In a palletizing robot's wrist a 10.6 kg servo motor stands on top of an oil-filled reducer, and this part joins them. Take the reducer's top face as zero. It has a Ø60 bore, 5 deep, four M8 threads on a 150 circle, and a face O-ring of 78 mm bore. The motor's face must stand 18 mm above. The motor is 130 mm square, its corners rounded off to Ø165, with a Ø110 spigot 6 mm long and four M8 screws on 145, through its corners, turned 45° from the reducer's threads. Its Ø40 gear runs down the middle, and a 40 × 52 × 7 shaft seal must keep oil from the motor. Torque peaks at 35 N m. The assembled drive passes through a Ø170 hole. 300 a year.

All the fits here are round and share one axis, so I turn the plate and only drill it on the mill. It is 168 mm across, which passes the 170 mm hole, and 18 mm thick. A 4 mm spigot centres it in the reducer, and a 110 mm recess, 7 deep, centres the motor. The seal sits in a 52 mm bore on the oil side, and the flat face round the spigot squeezes the O-ring.

The two screw circles are nearly the same size, but 45° apart. The motor's screws go into threads cut right through the plate. The plate's own screws lie beside the motor's flats, with heads sunk 9 mm. Only 2 mm of rim is left outside those counterbores, which is enough because friction between the clamped faces carries the torque. 35 N m is little for 6061-T6, and aluminium saves weight at the end of the arm. The plate is left bare.

The model, in build123d:

```python
"""Motor plate. z = 0 is the end of its spigot, so the reducer's top face lies at z = 4 and the motor's face at z = 22."""

import math
from collections import namedtuple
from build123d import *

LEAD_IN = 1
STOCK = 3
Eye = namedtuple("Eye", "x z r")
UP = (0, 0, 1)


def square_to(point, way):
    """The plane through a point that looks along way; its x is the piece's x where it can be, else y."""
    return Plane(point, x_dir=(0, 1, 0) if abs(Vector(way).X) > 0.01 else (1, 0, 0), z_dir=way)


def grid(point, way, spots):
    return [square_to(point, way).from_local_coords(spot) for spot in spots]


def bolt_circle(point, way, diameter, count, start=0):
    return grid(point, way, [Vector(diameter / 2, 0).rotate(Axis.Z, start + 360 * k / count) for k in range(count)])


PITCH = {3: 0.5, 4: 0.7, 5: 0.8, 6: 1, 8: 1.25, 10: 1.5, 12: 1.75, 16: 2}
CLEAR = {3: 3.2, 5: 5.5, 6: 6.6, 8: 9, 10: 11, 12: 13.5, 16: 17.5}
SLIP = -0.04
MOTOR_SPIGOT = 110
MOTOR_BOLTS = 145
Seal = namedtuple("Seal", "shaft outside width")
GEAR_SEAL = Seal(40, 52, 7)
WRIST_PLATE_T = 18
WRIST_PLATE_BOLTS = 150
SetUp = namedtuple("SetUp", "name up cuts")
Spot = namedtuple("Spot", "name at d stock cored", defaults=(STOCK, 0))  # a round face, cleaned down to at
BackSpot = namedtuple("BackSpot", "name at d stock cored")  # the same behind a wall, reached through its bore
Recess = namedtuple("Recess", "name at length width radius stock")  # an oblong face
Spigot = namedtuple("Spigot", "name at d outside height")
Bore = namedtuple("Bore", "name at d depth cored fit", defaults=(0, True))  # a fit is H7 and has a lead-in
Groove = namedtuple("Groove", "name at d width bore")
Drilled = namedtuple("Drilled", "name spots d depth flat", defaults=(False,))
Reamed = namedtuple("Reamed", "name spots d depth")
Tapped = namedtuple("Tapped", "name spots d depth")
Port = namedtuple("Port", "name spots d depth way")  # a thread of 1 mm pitch for a plug or nipple, whose core hole goes on as the way for oil or grease
Sunk = namedtuple("Sunk", "name spots d")
MOTOR_PLATE_CUTS = [
    SetUp("top", UP, [Tapped("motor screws", bolt_circle((0, 0, WRIST_PLATE_T + 4), UP, MOTOR_BOLTS, 4, 45), 8, WRIST_PLATE_T + 3),
                      Drilled("plate screws", bolt_circle((0, 0, WRIST_PLATE_T + 4), UP, WRIST_PLATE_BOLTS, 4), CLEAR[8], WRIST_PLATE_T + 1),
                      Drilled("screw heads", bolt_circle((0, 0, WRIST_PLATE_T + 4), UP, WRIST_PLATE_BOLTS, 4), 14, 9, True)])]
Turned = namedtuple("Turned", "steps bores tap edge rounds", defaults=((), None, 0.5, (0, 0)))
MOTOR_PLATE = Turned([(60 + SLIP, 4), (168, WRIST_PLATE_T)], [(GEAR_SEAL.outside, 8), (46, WRIST_PLATE_T - 11), (MOTOR_SPIGOT, 7)])


def contour(corners, inset=0.0, plane=Plane.XZ):
    """The face of an outline, inset all round, on a plane."""
    spots = [Vector(c[0], c[1]) for c in corners]
    wraps = [c.r if isinstance(c, Eye) else 0 for c in corners]
    sides = []
    for k, a in enumerate(spots):
        after = (k + 1) % len(spots)
        run = spots[after] - a
        way = run.normalized().rotate(Axis.Z, math.degrees(math.asin((wraps[k] - wraps[after]) / run.length)))
        sides.append(Vector(way.Y, -way.X))
    arcs = []
    for k, corner in enumerate(corners):
        before, after = sides[k - 1], sides[k]
        turn = math.degrees(math.atan2(before.cross(after).Z, before.dot(after)))
        turn = turn % 360 if wraps[k] else turn
        radius, middle = math.copysign(corner[2], turn), before.rotate(Axis.Z, turn / 2)
        centre = spots[k] if wraps[k] else spots[k] - middle * (radius / math.cos(math.radians(turn / 2)))
        arcs.append([plane.from_local_coords(centre + out * (radius - inset)) for out in (before, middle, after)])
    edges = []
    for arc, following in zip(arcs, arcs[1:] + arcs[:1]):
        edges += [Edge.make_three_point_arc(*arc), Edge.make_line(arc[2], following[0])]
    return Face(Wire(edges))


def prism(corners, near, far, edge=0, plane=Plane.XZ):
    """An outline drawn straight from near to far: across y, or along the normal of another plane."""
    if plane == Plane.XZ:
        near, far = -far, -near
    with BuildPart() as body:
        extrude(contour(corners, 0, plane.offset(near)), far - near, dir=plane.z_dir)
        if edge:
            fillet([e for end in body.faces().filter_by(plane) for e in end.edges()], edge)
    return body.part


def oblong(x0, z0, x1, z1, radius):
    return [(x0, z0, radius), (x1, z0, radius), (x1, z1, radius), (x0, z1, radius)]


def sector(radius, start, angle):
    rim = Edge.make_circle(radius, start_angle=start, end_angle=start + angle)
    return Face(Wire([Edge.make_line((0, 0), rim @ 0), rim, Edge.make_line(rim @ 1, (0, 0))]))


def turned_outline(piece):
    """Half the section of a turned piece, as (radius, z), with its edges broken."""
    corners, z = [], 0
    for d, length in piece.steps:
        corners += [(d / 2, z), (d / 2, z + length)]
        z += length
    for d, length in (piece.bores or [(0, z)])[::-1]:
        corners += [(d / 2, z), (d / 2, z - length)]
        z -= length
    outline, rounds = [], dict(zip((0, 2 * len(piece.steps) - 1), piece.rounds))
    for k, corner in enumerate(corners):
        back, ahead = Vector(corners[k - 1]) - Vector(corner), Vector(corners[(k + 1) % len(corners)]) - Vector(corner)
        if corner[0] and ahead.cross(back).Z > 0 and min(back.length, ahead.length) > piece.edge:
            outline += [tuple(Vector(corner) + leg.normalized() * (rounds.get(k) or piece.edge))[:2] for leg in (back, ahead)]
        else:
            outline.append(corner)
    return outline


def half_section(outline):
    return Face(Wire.make_polygon([(r, 0, z) for r, z in outline]))


def drill_point(d, angle=140):
    return d / 2 / math.tan(math.radians(angle / 2))


def tap_drill(thread, depth):
    """Diameter and depth of the hole under a thread."""
    return round(thread - PITCH[thread], 1), depth + 2 * PITCH[thread]


def cut_outline(cut):
    """Half the section of what a cut takes away, as (radius, height over its point)."""
    r = cut.d / 2
    match cut:
        case Spot():
            return [(0, 0), (r, 0), (r, cut.stock + 1), (0, cut.stock + 1)]
        case BackSpot():
            return [(0, 0), (r, 0), (r, -cut.stock - 1), (0, -cut.stock - 1)]
        case Spigot():
            return [(r, 0), (cut.outside / 2, 0), (cut.outside / 2, cut.height + 1), (r - 2, cut.height + 1), (r, cut.height - LEAD_IN)]
        case Bore(fit=True):
            return [(0, -cut.depth), (r, -cut.depth), (r, -LEAD_IN), (r + LEAD_IN, 0), (0, 0)]
        case Bore() | Drilled(flat=True):
            return [(0, -cut.depth), (r, -cut.depth), (r, 1), (0, 1)]
        case Groove():
            return [(0, 0), (r, 0), (r, cut.width), (0, cut.width)]
        case Drilled():
            return [(0, -cut.depth - drill_point(cut.d)), (r, -cut.depth), (r, 1), (0, 1)]
        case Reamed():
            return [(0, -cut.depth - 1 - drill_point(cut.d - 0.2)), (r - 0.1, -cut.depth - 1), (r - 0.1, -cut.depth), (r, -cut.depth), (r, 1), (0, 1)]
        case Tapped():
            core, deep = tap_drill(cut.d, cut.depth)
            return [(0, -deep - drill_point(core)), (core / 2, -deep), (core / 2, -cut.depth), (r, -cut.depth), (r, 1), (0, 1)]
        case Port():
            return [(0, -cut.way - drill_point(cut.d - 1, 118)), (r - 0.5, -cut.way), (r - 0.5, -cut.depth), (r, -cut.depth), (r, 1), (0, 1)]
        case Sunk():
            return [(0, -r), (r, 0), (0, 0)]


def removed(setup):
    """The seats, faces and holes of one set-up: a list of solids for each."""
    found = []
    for cut in setup.cuts:
        if isinstance(cut, Recess):
            solid = prism(oblong(-cut.length / 2, -cut.width / 2, cut.length / 2, cut.width / 2, cut.radius), 0, cut.stock + 1, plane=Plane.XY).solid()
        else:
            solid = Solid.revolve(half_section(cut_outline(cut)), 360, Axis.Z)
        found.append([solid.moved(square_to(spot, setup.up).location) for spot in (cut.spots if "spots" in cut._fields else [cut.at])])
    return found


def turned(shape):
    top = sum(length for _, length in shape.steps)
    with BuildPart() as piece:
        with BuildSketch(Plane.XZ):
            Polygon(*turned_outline(shape), align=None)
            for radius, (d, _), z in zip(shape.rounds, (shape.steps[0], shape.steps[-1]), (shape.rounds[0], top - shape.rounds[1])):
                if radius:
                    add(sector(radius, -90 if z == radius else 0, 90).moved(Pos(d / 2 - radius, z)))
        revolve(axis=Axis.Z)
        if shape.tap:
            revolve(half_section([(r, top + z) for r, z in cut_outline(Tapped("", [], *shape.tap))]), Axis.Z, mode=Mode.SUBTRACT)
    return piece.part


blank = turned(MOTOR_PLATE)
setups = MOTOR_PLATE_CUTS

with BuildPart() as piece:
    add(blank)
    for setup in setups:
        for feature in removed(setup):
            add(feature, mode=Mode.SUBTRACT)

result = piece.part
```
